A pinion shaft in the wrist of a press tending arm runs in a needle bearing and a pair of ball bearings, all in one bore. Something must keep their outer rings apart. Distances are from the shoulder at the bore's end.

- Bore: 22 mm, 48 mm deep.
- Needle bearing's outer ring: 0 to 13 mm.
- Two ball bearings, each 22 × 6 mm: 36 to 48 mm.
- The shaft between them is 13.9 mm and turns; only the outer rings may be touched.
- A plate at the mouth presses the stack together with up to 3 kN.
- Gear oil all round; the bearings must come out again for service.
- 1500 a year.

The outer rings stand still, so a plain tube between them is enough, drawn 23.05 mm long. I turn it from C45 tube and part it off, with no heat treatment.

Its outside is 21.9 mm, 0.1 mm under the bore, so it slides in and out with the bearings and does not need a fit of its own. The bore of 19 mm keeps it 2.5 mm clear of the turning shaft and puts the contact near the rim of the bearings' rings. The wall of 1.45 mm has an area of 93 mm², so 3 kN presses it with about 32 MPa. At the ends, chamfers of 0.4 mm inside and out leave a face 0.65 mm wide, or 42 mm², and there it is about 72 MPa, still far below the yield of C45, which is over 300 MPa. What matters is that the two ends are parallel, because they square up the ball bearings.

The length is faced to measure. With a sleeve of 23 mm, 13 + 23 + 12 = 48 mm only just fills the bore, and each of the three bearings may be up to 0.12 mm narrow, so the stack can end 0.36 mm below the mouth; the plate then rests on the housing and presses nothing. So I part the sleeve off at 24 mm, and face it to the measured depth of its bore, less the measured widths of its three bearings, plus 0.05 mm, so that the stack stands proud and the plate bears on it. The faced end gets its chamfers afterwards. In a bore of 48 mm, bearings of full width need 48 − 25 + 0.05 = 23.05 mm, and the narrowest 23.05 + 0.36 = 23.41 mm; the other 0.59 mm of the blank is for a deeper bore and for the facing. Bearings changed in service have other widths, and with the old sleeve the stack could end 0.36 − 0.05 = 0.31 mm below the mouth, so each new set gets a new sleeve, faced in the same way.

The model, in CadQuery, with the length for bearings of full width:

```python
"""J5 bearing sleeve. z runs towards the bore's mouth from the sleeve's end at the needle bearing, which lies 13 mm from the bore's shoulder."""

import cadquery as cq

LEAD_IN = 0.5
PINION_BEARINGS = (54, 96)  # behind the wrist's centre
J5_BEARINGS = (PINION_BEARINGS[0], PINION_BEARINGS[1] - 6)  # the J5 pinion shaft has two ball bearings side by side
STACK_PROUD = 0.05  # the J5 sleeve is faced to measure, so that its stack stands this far out of the bore; drawn for bearings of full width
NEEDLE_W = 13
J5_SPAN = J5_BEARINGS[1] - J5_BEARINGS[0] - NEEDLE_W

outside, d, length = 21.9, 19, J5_SPAN + STACK_PROUD
lead_in = min(LEAD_IN, round((outside - d) / 8, 1))

result = (
    cq.Workplane("XY")
    .circle(outside / 2)
    .circle(d / 2)
    .extrude(length)
    .edges("%CIRCLE")
    .chamfer(lead_in)
)
```
